At the end away from the motor, a motorised slide needs a block that carries its lead screw and stops its table; two slides an instrument make 200 a year. With the screw's axis and the block's inner face as datums, a 19 x 6 mm ball bearing lies flush with that face, pressed toward the motor with 50 N by a wave spring of 19 mm outside, 15 mm inside and 1.6 mm fitted height; the bed is a channel 52.4 mm wide whose floor lies 26 mm below the axis, with M4 screws coming up 21 mm to each side, 6 mm behind the face. A sheet cover's sides, 52 mm apart, take M3 screws at axis height, 5 mm behind the face; nothing may rise more than 13 mm above the axis, and in a fault the table runs against the face, 9 to 16 mm below the axis, with 200 N.

The bearing must sit square to the bed and at the right height, so I mill the block from aluminium 6061-T6 and bore the seat from the inner face in the same set-up. It is anodised black.

The seat is 19 mm across and 7.6 mm deep, for 6 mm of bearing and 1.6 mm of spring. In a block 12 mm thick that leaves a 4.4 mm shoulder. Its hole is 14 mm, smaller than the spring's 15 mm bore, so the whole spring is supported.

The block is 52 mm wide, which leaves 0.2 mm at each side in the channel, and ends 11.5 mm above the axis. Two M4 threads, 10 mm deep, hold its foot. When the table hits, it tips about its outer edge, 6 mm from the screws: (200 x 13.5 + 50 x 26) / 6 = 670 N, or 335 N a screw. When it hits the block at the other end, the lead screw pushes back on this one at axis height: 200 x 26 / 6 = 870 N, or 435 N a screw. An M4 holds either easily. An M3 thread in each flank takes the cover.

The model, in build123d:

```python
"""End block. A wave spring behind its bearing presses the screw against the bearing in the motor block.

The origin is on the screw's axis, in the inner face; y is up, and z points toward the motor.
"""

from build123d import *

AXIS_Z = 33
BLOCK_W = 52
BLOCK_CHAMFER = 2
END_T = 12
END_TOP = 11.5
BED_T = 7
BLOCK_SCREW_Y = 21
HOOD_SCREW = 5
HOOD_TAP = 6
BEARING_D, BEARING_W, SHOULDER_D, PRELOAD_H = 19, 6, 14, 1.6  # bearing 626, and the fitted height of its wave spring
PITCH = {3: 0.5, 4: 0.7, 5: 0.8, 6: 1}
CORE = {3: 2.5, 4: 3.3, 5: 4.2, 6: 5}
TAP_DEEP = 10
FLIP = Rot(180, 0, 0)
TO_X = Rot(0, 90, 0)
TO_NEG_X = Rot(0, -90, 0)
TO_NEG_Y = Rot(90, 0, 0)


def span(x, y, z):
    """A box between pairs of limits."""
    return Solid.make_box(x[1] - x[0], y[1] - y[0], z[1] - z[0], Plane((x[0], y[0], z[0])))


def tapped(size, depth):
    """A blind tapped hole along -z, drilled three pitches deeper."""
    return Solid.make_cylinder(size / 2, depth, Plane(FLIP)).fuse(Solid.make_cylinder(CORE[size] / 2, depth + 3 * PITCH[size], Plane(FLIP)))


def cut(tool, places):
    """Takes the tool out of the part that is being built, at each place."""
    add([place * tool for place in places], mode=Mode.SUBTRACT)


thick = END_T
top = END_TOP
seat = BEARING_W + PRELOAD_H

with BuildPart() as block:
    add(span((-BLOCK_W / 2, BLOCK_W / 2), (BED_T - AXIS_Z, top), (-thick, 0)))
    chamfer(block.edges().filter_by(Axis.Z).group_by(Axis.Y)[-1], BLOCK_CHAMFER)
    CounterBoreHole(SHOULDER_D / 2, BEARING_D / 2, seat)
    cut(tapped(4, TAP_DEEP), [Pos(s * BLOCK_SCREW_Y, BED_T - AXIS_Z, -thick / 2) * TO_NEG_Y for s in (-1, 1)])
    cut(tapped(3, HOOD_TAP), [Pos(s * BLOCK_W / 2, 0, -HOOD_SCREW) * way for s, way in ((-1, TO_NEG_X), (1, TO_X))])

result = block.part
```
